Axle of a tube bender's roller, which also hangs the roller's yoke from the slotted arm and guides it. Heights are from the tube plane, upward positive.

- Arm: slot 18.1 mm wide from +29 to +52; above it a recess 27 mm wide, from +52 to +59. The pin slides 84 mm along them and must not turn.
- Yoke: 18 mm hole from +15 to +28.7, and 14 mm hole from −15 to −23.
- Roller: 18 mm bore, between −14.8 and +14.8.
- Below the yoke: M12 washer, 2.5 mm, and thin nut, 6 mm. Bench bolts' heads reach up to −37.
- Side load: 2.9 kN at height 0, passed to the slot's wall. The yoke takes the thrust along the slot.
- It is put in from above. 3,000 a year; greased.

A round pin would touch the slot's wall along a line, so the 21 mm neck has two flats, 17.9 mm apart. Each is about 11 mm wide and fills nearly the full height of the slot. They also stop the pin from turning. The head, 30 mm across with flats at 26.5 mm, runs in the recess and carries the hanging yoke.

If the pin alone passes the side load up to the slot, it sees 2.9 kN x 28.7 mm = 83 N m at the grinding run-out under the neck, 16.3 mm across. That is about 200 MPa, so I choose 42CrMo4. It is turned, and the flats are milled; the bearing length is then hardened and ground to 17.92 mm.

At −15 a shoulder steps down to a 13.92 mm pilot. The nut clamps the lower cheek against that shoulder, and the roller stays free. The pilot is 7.5 mm long, shorter than the 8 mm cheek, so the washer clamps before it meets the pilot's end. The thread ends at −33, 4 mm above the bolts' heads.

The part in CadQuery (millimetres):

```python
"""Roller pin."""

import cadquery as cq

CHAMFER = 0.8
RELIEF_W = 3
ARM_TOP = 59
ARM_UNDER = 29
SLOT_W = 18.1
RECESS_DEPTH = 7
YOKE_GAP = 30
PIN_HEAD_D, PIN_HEAD_H, PIN_CROWN_D, PIN_CROWN_H, PIN_FLATS = 30, 10, 21, 2.5, 26.5
PIN_SEAT = ARM_TOP - RECESS_DEPTH + 0.05
PIN_D, PILOT_D, PILOT_L, PIN_PLAY, PIN_UNDERCUT = 18, 14, 7.5, 0.08, 0.8
PIN_NECK_D, PIN_NECK_FLATS, PIN_NECK_Z = 21, SLOT_W - 0.2, ARM_UNDER + 0.5  # its flats take the side load to the slot's walls
PIN_THREAD = 12
PIN_TAIL_L = 18
PIN_RELIEF_D = 9.4

head, neck, body, pilot, thread, relief = (d / 2 for d in (PIN_HEAD_D, PIN_NECK_D, PIN_D - PIN_PLAY, PILOT_D - PIN_PLAY, PIN_THREAD, PIN_RELIEF_D))
top, shoulder = PIN_SEAT + PIN_HEAD_H, -YOKE_GAP / 2
tail, tip = shoulder - PILOT_L, shoulder - PIN_TAIL_L

profile = (
    cq.Sketch()
    .polygon([
        (0, tip), (relief, tip), (thread, tip + thread - relief), (thread, tail), (pilot, tail), (pilot, shoulder),
        (body - CHAMFER / 2, shoulder), (body, shoulder + CHAMFER), (body, PIN_NECK_Z), (neck, PIN_NECK_Z), (neck, PIN_SEAT),
        (head, PIN_SEAT), (head, top - PIN_CROWN_H), (PIN_CROWN_D / 2, top), (0, top), (0, tip),
    ])
    # thread relief
    .push([(relief + PIN_D / 2, tail - RELIEF_W / 2)])
    .slot(PIN_D - RELIEF_W, RELIEF_W, mode="s")
    .reset()
    # run-outs for grinding
    .push([(body, PIN_NECK_Z - PIN_UNDERCUT), (pilot, shoulder - PIN_UNDERCUT)])
    .circle(PIN_UNDERCUT, mode="s")
    .reset()
)
pin = cq.Workplane("XZ").placeSketch(profile).revolve(360, (0, 0, 0), (0, 1, 0))

# flats that run in the arm's recess and slot
for across, z0, z1 in (PIN_FLATS, PIN_SEAT, top), (PIN_NECK_FLATS, PIN_NECK_Z, PIN_SEAT):
    y, z = (across + head) / 2, (z0 + z1) / 2
    flats = (
        cq.Workplane("YZ")
        .pushPoints([(-y, z), (y, z)])
        .rect(head, z1 - z0)
        .extrude(PIN_HEAD_D, both=True)
    )
    pin = pin.cut(flats)

result = pin
```
